This is the front long wall of a gel tank that holds buffer up to 60 mm deep at 4 to 50 °C and is washed with dilute bleach. Measured from the middle of its lower edge, it stands on a base 368 mm long. Against its inner face are cemented two end walls 12.7 mm thick, flush with the base's ends, two risers 9.5 mm thick and 29 mm high with their near faces at ±73 mm, and on them a platform 6.35 mm thick. The space between the risers is dry and must stay open to the front. Two hose couplings with R 1/4 taper threads enter at ±110.5 mm, 16 mm up, and take a 40 N push. Four studs with spigots 8.9 mm across and 4 mm long sit in the inner face at ±148 mm, 35.5 mm up, and ±131.5 mm, 22 mm up. A lid passes 74.5 mm up, and gas must escape beneath it. 400 are needed a year.

The wall must hold buffer, carry two pipe threads and leave the dry space open. I rout it from 9.5 mm cast acrylic, which cements to its neighbours and stands the bleach. That thickness gives the parallel Rp 1/4 thread 9.5 / 1.337 = 7 turns, and the coupling's taper wedges in it on tape.

The wall is 70 mm high: 10 mm above the buffer and 4.5 mm below the lid, which is the gas gap. An arch 146 mm wide and 29 mm high matches the space between the risers, so the platform's edge closes against solid wall just above it. The arch's corners have a 3.5 mm radius, which a router can cut.

The stud seats are blind, 9 mm across and 4.5 mm deep. That leaves 0.1 mm on the diameter and 0.5 mm of depth for cement, and 5 mm of wall behind, so they cannot leak.

CAD program (build123d, mm):

```python
"""Front wall."""

from build123d import *

SHEET = 9.5
LENGTH = 368
WALL_H = 70
ARCH_W, ARCH_H, ARCH_R = 146, 29, 3.5
STUDS = [(side * x, z) for side in (-1, 1) for x, z in ((148, 35.5), (131.5, 22))]
SPIGOT_D = 9
STUD_SEAT = 4.5
PORT_X, PORT_Z = 110.5, 16
PIPE_D = 13.157
LOW = (Align.CENTER, Align.MIN)
hole_x = PORT_X
hole_z = PORT_Z
hole_d = PIPE_D

with BuildPart() as wall:
    with BuildSketch():
        Rectangle(LENGTH, WALL_H, align=LOW)
        RectangleRounded(ARCH_W, 2 * ARCH_H, ARCH_R, mode=Mode.SUBTRACT)
    extrude(amount=SHEET)
    with Locations((-hole_x, hole_z, SHEET), (hole_x, hole_z, SHEET)):
        Hole(hole_d / 2)
    with Locations(*[(x, z, SHEET) for x, z in STUDS]):
        Hole(SPIGOT_D / 2, STUD_SEAT)

result = wall.part
```
